Two steel needles, 2 mm in diameter, are lowered together into wells 7 mm wide. Each must be able to yield 5 mm upward on its own. The part we need carries both on a lift carriage; one is fitted per instrument, 150 a year.

With the lift raised, measure x from the midpoint between the needles, depth forward from the carriage's face, and height from the arm plate below.
- Needles: x = ±4.5 mm, depth 12 mm, tips at height -50.
- On each needle: a collar, 7 mm across and 5 mm high, clamped by a set screw from the front, and above it a spring 4.8 mm across, 15 mm long when fitted, pressing with 1.1 to 2.1 N. The collar's neck stands 10 mm up inside the spring, and meets the upper guide after 5 mm.
- Carriage: 20 mm wide, centred at x = -13; M3 threads at x = -20.5 and -5.5, heights 52 and 62.
- A rack, 6 mm thick, lies on the rear face: M2.5 threads at x = 1.9, heights 48.5 and 59. It pushes with 9 N. Its screws also hold a home flag, 1 mm thick, on the holder's front face.

The stroke is 40 mm, and the holder itself ends it on the arm plate. Needles must come out upward for cleaning.

Each needle needs two guides with its collar and spring between them. I mill both guides and the mounting plate from one aluminium block, so they stay in line.

The lower sill is 4 mm thick and the upper shelf 7 mm. They stand 20 mm apart, exactly the 5 mm collar plus the 15 mm spring. The bores are 2.2 mm in the sill and 2.1 mm in the shelf. Over a guide length of 31 mm that play lets a tip, 90 mm lower, stray about 0.5 mm. The well leaves 2.5 mm on each side.

The foot is at height 40, so it lands on the arm plate after exactly 40 mm. The back plate is 5.5 mm thick. Two M3 screws at x = -20.5 hold it to the carriage, beside the needles, where a key reaches them. The rack's screws lie behind the collar and spring at x = 4.5, so they go in before the needles.

Both bores are open at the top, so a needle draws straight out once its collar's set screw is slack. Collar and spring are wider than the bore and stay in the holder.

The model, in FreeCAD:

```python
"""Needle holder. Each needle slides in a sill and a shelf, with its collar and spring between them.

Drawn with the lift raised: the carriage's face is y = 199, forward is -y, and the arm plate's top is z = 186.
"""

import FreeCAD as App
import Part
from FreeCAD import Vector

SIDES = (-1, 1)
CLEAR = {2: 2.4, 2.5: 2.9, 3: 3.4, 4: 4.5, 5: 5.5, 6: 6.6, 8: 9}  # ISO 273 medium
WELL_PITCH = 9
BEAM_Z = 202
X_RAIL = dict(w=15, h=10, pitch=40, sink=4.5, top=16, gap=4, wide=32, long=58.8, block=43.4, bx=25, by=25, deep=4)  # miniature rail 15, long carriage MGN15H
SUCKER_Y = 187
LIFT = 40
SUCKER_BORE = 2.1
MAST_Y = 209
Z_RAIL = dict(w=9, h=6.5, pitch=20, sink=3.5, top=10, gap=2, wide=20, long=28.9, block=18.9, bx=10, by=15, deep=3)  # miniature rail 9
Z_RAIL_X = -13
SLIDE_Z = 243
MODULE = 0.5
PINION_TEETH = 24
PINION_X = 11
RACK_SCREWS = (234.5, 245)
HOLDER_T = 5.5
HOLDER_TOP = 257
SHELF_H = 7
SILL_H = 4
SILL_BORE = 2.2
SHELF_OUT = 5


def drill(points, d, depth, way):
    """Cylinders that start at points and run along way."""
    return [Part.makeCylinder(d / 2, depth, point, way) for point in points]


def slab(x0, x1, y0, y1, z0, z1, radius):
    """A box whose four edges along y are rounded."""
    box = Part.makeBox(x1 - x0, y1 - y0, z1 - z0, Vector(x0, y0, z0))
    edges = [e for e in box.Edges if abs(e.Vertexes[0].Y - e.Vertexes[1].Y) > 1e-6]
    return box.makeFillet(radius, edges)


BACK = Vector(0, 1, 0)
DOWN = Vector(0, 0, -1)
ARM_TOP = BEAM_Z - X_RAIL["top"]
HOLDER_Y = MAST_Y - Z_RAIL["top"] - HOLDER_T
RACK_X = PINION_X - MODULE * PINION_TEETH / 2
HOLDER_FOOT = ARM_TOP + LIFT
HOLDER_SEATS = [Vector(Z_RAIL_X - Z_RAIL["by"] / 2, HOLDER_Y, SLIDE_Z + side * Z_RAIL["bx"] / 2) for side in SIDES]
RACK_SEATS = [Vector(RACK_X - 3.1, HOLDER_Y, z) for z in RACK_SCREWS]
SUCKERS = [Vector(side * WELL_PITCH / 2, SUCKER_Y, 0) for side in SIDES]

half = WELL_PITCH / 2 + 3.5
holder = slab(Z_RAIL_X - 11, half, HOLDER_Y, HOLDER_Y + HOLDER_T, HOLDER_FOOT, HOLDER_TOP, 1)
shelves = [
    slab(-half, half, SUCKER_Y - SHELF_OUT, HOLDER_Y, low, high, 1)
    for low, high in ((HOLDER_FOOT, HOLDER_FOOT + SILL_H), (HOLDER_TOP - SHELF_H, HOLDER_TOP))
]
holder = holder.multiFuse(shelves).removeSplitter()

holes = drill(HOLDER_SEATS, CLEAR[3], HOLDER_T, BACK)
holes += drill(RACK_SEATS, CLEAR[2.5], HOLDER_T, BACK)
holes += drill([p + Vector(0, 0, HOLDER_TOP) for p in SUCKERS], SUCKER_BORE, SHELF_H, DOWN)
holes += drill([p + Vector(0, 0, HOLDER_FOOT + SILL_H) for p in SUCKERS], SILL_BORE, SILL_H, DOWN)
holder = holder.cut(holes)

result = holder
Part.show(result)
```
